A vibrating piezo plate moves each axis of a microscope stage through a small tip that rubs on an alumina bar. Design that tip.

It sits on the middle of the plate's front edge, which is 4 mm high and lies 2 mm from the bar's face. The bar is 6 mm high, and it reaches 0.5 mm below the plate's underside and 1.5 mm above its top. The plate's carrier comes to within 1 mm of the bar.

Springs press the tip on the bar with 42 N, of which friction in the carrier can take 4 N. It swings by microns at around 110 kHz, drives with 7 N in both directions, and must hold at least 5 N by friction alone when the power is off. It runs dry at 20 to 40 °C. Each stage has two, so we need 400 a year.

The tip has to be hard, light and the same in both directions. Alumina on alumina wears slowly when dry, and with friction of 0.2 the tip holds (42 − 4) × 0.2 = 7.6 N, above the 5 N asked.

It is 2 mm tall, which fills the distance from plate to bar and keeps the carrier 1 mm clear. The base is 4 × 4 mm, using the plate edge's full height for the glue: 7 N of thrust on 16 mm² is only 0.44 MPa of shear. The swing loads the glue far more. The tip weighs 0.09 g, and at 110 kHz it takes 43 N to shake it for each micron that it swings to either side, or 2.7 MPa. At 3 µm that makes about 8.5 MPa with the thrust, reversed 110,000 times a second. The joint therefore needs a stiff structural epoxy, and an endurance run at full swing has to prove it before the tips are ordered.

After 0.5 mm of straight side at the base, it slopes in at 45° to a nose 1 mm wide. That puts the contact near the plate's middle line, where the swing is meant to act, and the pressure is 42 / (1 × 4) = 10.5 MPa. The 4 mm height stays within the bar's 6 mm, so no edge of the bar cuts into the nose.

One constant section can be pressed and fired simply. The glued face is then ground and the nose lapped.

The part in build123d (millimetres):

```python
"""Friction tip, drawn in its place in the drive.

x = 0 is the middle of the piezo plate's front edge. The nose meets the bar at y = 10.5,
the glued face is at y = 12.5, and the plate's underside is at z = 6.
"""

from build123d import *

RAIL_W = 9
BAR_T = 1.5
TIP_H = 2
TIP_L = 4
PIEZO = (36, 16, 4)
PIEZO_Z = 6
PIEZO_W = RAIL_W + BAR_T + TIP_H


def outline(points, plane=Plane.XY):
    """A polygon through (u, v) or (u, v, corner radius)."""
    with BuildSketch(plane) as shape:
        Polygon(*[p[:2] for p in points], align=None)
        for u, v, r in (p for p in points if len(p) == 3):
            fillet(shape.vertices().sort_by_distance((u, v, 0))[0], r)
    return shape.sketch


def both_sides(half):
    return half + [(-p[0], *p[1:]) for p in reversed(half)]


with BuildPart() as part:
    section = both_sides([(0.5, PIEZO_W - TIP_H), (TIP_L / 2, PIEZO_W - 0.5), (TIP_L / 2, PIEZO_W)])
    extrude(outline(section, Plane.XY.offset(PIEZO_Z)), PIEZO[2])

result = part.part
```
